A spray drone's 100 L plastic tank stands on four supports and is also tied at its upper front to a cross beam, at two places. This part makes one of those ties.

Datum: centre of the tank's boss face, which is upright.
- Tank side: 30 mm boss with a blind M6 thread, 14 mm deep.
- Beam side: a 25.4 mm square tube, its near face parallel to the boss face and 28.3 mm in front of it. Its 5.5 mm hole lies 29.2 mm above the datum. An M5 × 16 screw comes from inside the tube through a 2 mm wall.
- The part is fitted to the tank first; the beam meets it later.
- Load: 330 N vertical, a sixth of the full tank at 2 g.
- Outdoors, with pesticide splashes.
- 40,000 a year.

The two screws lie on different lines, so the part is a plate with a post. The 5 mm plate lies on the tank's boss and takes the M6 screw at its lower end. At its upper end a post, 14 mm across at the foot, reaches 28.3 mm to the beam and is tapped M5, 16 mm deep, so all 14 mm of the screw that leaves the tube finds thread.

The load bends the post at the plate: 330 N × 23.3 mm = 7.7 N·m. With its core the section has about 250 mm³, so that is 30 MPa, low for A380. A 4 mm rib runs from the plate up the underside of the post. Below the rib the bare plate is the weakest section: it takes at most 330 N × 25.8 mm = 8.5 N·m on 22 × 5² / 6 = 92 mm³, so 93 MPa. A380 yields at about 160 MPa, so the plate holds.

At this number I die-cast it. Everything points along one draw, so the tool needs no slide. The post is cored from both ends, which keeps the metal from becoming a thick lump. Only the thread is cut afterwards. A380 contains copper and corrodes under pesticide, so the casting is painted.

CAD program (FreeCAD, mm):

```python
"""Tank hanger. The origin is the centre of the tank's boss face; y points up, z forward to the beam."""

import math
import FreeCAD as App
import Part
from FreeCAD import Vector

CAST_DRAFT = 1.5
CORE_DRAFT = 2.0
PITCH = {2.5: 0.45, 3: 0.5, 4: 0.7, 5: 0.8, 6: 1.0, 8: 1.25, 12: 1.75}  # ISO metric coarse
CLEAR = {2.5: 2.9, 2.9: 3.4, 3: 3.4, 4: 4.5, 4.2: 4.7, 5: 5.5, 6: 6.6, 8: 8.4}


def slope(angle):
    return math.tan(math.radians(angle))


ARM_Z = 708
BOX_H = 76.2
BOX_W = 25.4
DECK = BOX_H / 2
REAR_TUBE_Y = 62
LEG_TOP_Z = ARM_Z - DECK
TANK_FACE = 106
INSERT_T = 3
CELL_H = 26
HANGER_Z = 602


def oblong(w, h, r, x, y, z):
    """A wire round a rectangle with rounded corners, centred on (x, y) at height z."""
    a, b = w / 2, h / 2
    k = r * (1 - math.sqrt(0.5))

    def at(dx, dy):
        return Vector(x + dx, y + dy, z)

    edges = [
        Part.LineSegment(at(-a + r, -b), at(a - r, -b)),
        Part.Arc(at(a - r, -b), at(a - k, -b + k), at(a, -b + r)),
        Part.LineSegment(at(a, -b + r), at(a, b - r)),
        Part.Arc(at(a, b - r), at(a - k, b - k), at(a - r, b)),
        Part.LineSegment(at(a - r, b), at(-a + r, b)),
        Part.Arc(at(-a + r, b), at(-a + k, b - k), at(-a, b - r)),
        Part.LineSegment(at(-a, b - r), at(-a, -b + r)),
        Part.Arc(at(-a, -b + r), at(-a + k, -b + k), at(-a + r, -b)),
    ]
    return Part.Wire([e.toShape() for e in edges])


def pad(w, h, r, x, y, start, end, draft):
    """A rounded block; it narrows from start to end by the draft."""
    inset = (end - start) * slope(draft)
    return Part.makeLoft([
        oblong(w, h, r, x, y, start),
        oblong(w - 2 * inset, h - 2 * inset, r - inset, x, y, end),
    ], True, True)


def peg(x, y, d, start, end, draft):
    """Round boss, d across at start."""
    length = abs(end - start)
    way = Vector(0, 0, 1 if end > start else -1)
    return Part.makeCone(d / 2, d / 2 - length * slope(draft), length, Vector(x, y, start), way)


def tapped(x, y, z, size, length):
    """A drill for a tapped hole down from (x, y, z), with the drill's point; threads stand at their major diameter."""
    r = (size - PITCH[size]) / 2
    depth = length + 3 * PITCH[size]
    profile = [(0, -1), (size / 2, -1), (size / 2, length), (r, length), (r, depth), (0, depth + 0.6 * r), (0, -1)]
    face = Part.Face(Part.makePolygon([Vector(x + px, y, z - pz) for px, pz in profile]))
    return face.revolve(Vector(x, y, z), Vector(0, 0, 1), 360)


BEAM_Z = LEG_TOP_Z - CELL_H - BOX_W / 2
HANGER_REACH, HANGER_DROP = TANK_FACE - INSERT_T - REAR_TUBE_Y - BOX_W / 2, BEAM_Z - HANGER_Z

part = pad(22, HANGER_DROP + 22, 6, 0, HANGER_DROP / 2, 0, 5, 2)
part = part.multiFuse([
    peg(0, HANGER_DROP, 14, 4, HANGER_REACH, CAST_DRAFT),
    pad(4, 16, 1, 0, HANGER_DROP - 12, 4, 18, CORE_DRAFT),
]).removeSplitter()

for core in [
    peg(0, 0, CLEAR[6] + 0.4, 5, 0, 3),
    peg(0, HANGER_DROP, 4, HANGER_REACH, HANGER_REACH - 16, CORE_DRAFT),
    peg(0, HANGER_DROP, 7, 0, 8, 3),
]:
    part = part.cut(core)

part = part.cut(tapped(0, HANGER_DROP, HANGER_REACH, 5, 16))

result = part.removeSplitter()
Part.show(result)
```
